Inside each corner of a cabinet's base, something has to carry the frame's weight from the top lip down to the floor, 36 mm below the lip's underside. Measured from the base's outer side and end faces, two M8 bolts come down through the lip at 17 from the side and 71 and 99 from the end. They need nuts that stay put.

A 12 mm foot stem rises at 44 from the side and 34 from the end. Castor nuts, 22.5 across and 10 high, sit on the floor at 17 and 97 from the side, both 80 and 140 from the end. The corner carries up to 6.3 kN downward. It's indoors, and 8,000 are needed a year.

A channel with its web up does both jobs: the web backs the lip and holds the weld nuts, and two legs stand on the floor. It is 2 mm DC01, 82 wide and 80 long. Even if one leg took the whole 6.3 kN, its 80 x 2 section would see only 40 MPa.

The 82 width sets the legs between the foot stem and the farther castor nuts, about 4 mm clear of the stem. The nearer castor nut stands inside the open channel. Height is 35.5 in a 36 space, so the bracket slides in, and its welds close the last 0.5.

The two 9 mm holes are 28 apart and lie toward one end, where the frame bolts are. At 8,000 a year with only two bends, it is stamped from strip and tumbled, then welded in and coated with the base.

The model, in OpenSCAD:

```openscad
/*
Corner bracket. Lies web up between the base's floor and its lip, but is drawn web down.

The web's outer face is on z = 0, the legs rise toward +z, and +x points to the base's side.
The origin lies 45 from the base's side face and 85 from its end face.
BRACKET_X and BOLT_X are measured from the base's middle, 300 from its side face.
*/

$fn = 96;

BASE_H = 40;
BASE_T = 2;
// corner brackets; their welds close the gap to the floor
BRACKET_L = 80;
BRACKET_W = 82;
BRACKET_H = BASE_H - 2 * BASE_T - 0.5;
BRACKET_X = 255;
BOLT_X = 283;
BOLT_PITCH = 28;
M8_HOLE = 9;

eps = 0.01;

// A rectangle that stands on y = 0, with its lower corners rounded.
module round_bottom(width, height, r) {
    hull() {
        for (side = [-1, 1])
            translate([side * (width / 2 - r), r])
                circle(r);
        translate([-width / 2, r])
            square([width, height - r]);
    }
}

// A folded channel, with an inside radius of one thickness.
module folded(t, length, span, high) {
    rotate([90, 0, 90])
        linear_extrude(length, center = true)
            difference() {
                round_bottom(span, high, 2 * t);
                translate([0, t])
                    round_bottom(span - 2 * t, high - t + eps, t);
            }
}

bolt_x = BOLT_X - BRACKET_X;

module bracket() {
    difference() {
        folded(BASE_T, BRACKET_L, BRACKET_W, BRACKET_H);
        for (y = [-BOLT_PITCH / 2, BOLT_PITCH / 2])
            translate([bolt_x, y, -eps])
                cylinder(d = M8_HOLE, h = BASE_T + 2 * eps);
    }
}

bracket();
```
